- The fixed post of a table-top test rig. A boom turns round it on ball bearings.
- Datum: the top of a 7 mm steel base plate. The plate has a 9 mm hole on the post's axis, countersunk and reached from below.
- A flange on the plate surrounds the post's foot: bore 17 mm, 12 mm high.
- Four ball bearings with 17 mm bores slide on from above. Clamped collars and set collars with the same bore hold them at any height.
- The highest collar ends 249 mm above the datum. Users must be able to raise the whole set by 140 mm.
- Worst load: a bending moment of 12.6 N m from the boom, about 200 mm up.
- Dry laboratory, handled often.
- Two a year.

The bearings fix the diameter, so length, fit and foot are left to settle.

- **Length:** 249 + 140 = 389 mm is the least. I take 412 mm, which leaves the top collar fully on the post.
- **Fit:** the post is 16.99 mm, 0.01 mm under the bores. Rings and collars slide by hand, yet the clamps have almost no gap to close. Centreless grinding holds this over the full length.
- **Strength:** 12,600 × 32 / (π × 17³) = 26 MPa, so free-cutting stainless 303 is ample, and it needs no plating that would spoil the fit.
- **Foot:** an M8 thread, 16 mm deep, takes a screw from below. About 10 kN of preload keeps the whole foot shut up to 10 × 8 / 4 = 20 N m.

Both ends are turned with 0.5 mm chamfers, so that bearings start easily. The upper end is plain.

The part in CadQuery (millimetres):

```python
"""Column."""

import math
import cadquery as cq

PITCH = {2: 0.4, 2.5: 0.45, 3: 0.5, 4: 0.7, 5: 0.8, 6: 1, 8: 1.25}
EDGE = 0.5
POINT = 140                                # carbide drills
CLOSE = 0.01
COLUMN_D, COLUMN_L, COLUMN_THREAD = 17, 412, 16


def core(m):
    """Tap drill of a metric thread."""
    return m - PITCH[m]


def tapped(m, depth):
    """A blind thread, drilled two pitches deeper."""
    drill = core(m) / 2
    end = depth + 2 * PITCH[m]
    tip = end + drill / math.tan(math.radians(POINT / 2))
    return (
        cq.Workplane("XZ")
        .polyline([(0, 0), (m / 2, 0), (m / 2, depth), (drill, depth), (drill, end), (0, tip)])
        .close()
        .revolve(360, (0, 0), (0, 1))
    )


r = (COLUMN_D - CLOSE) / 2
column = (
    cq.Workplane("XY")
    .circle(r)
    .extrude(COLUMN_L)
    .faces("<Z or >Z")
    .edges()
    .chamfer(EDGE)
    .cut(tapped(8, COLUMN_THREAD))
)

result = column
```
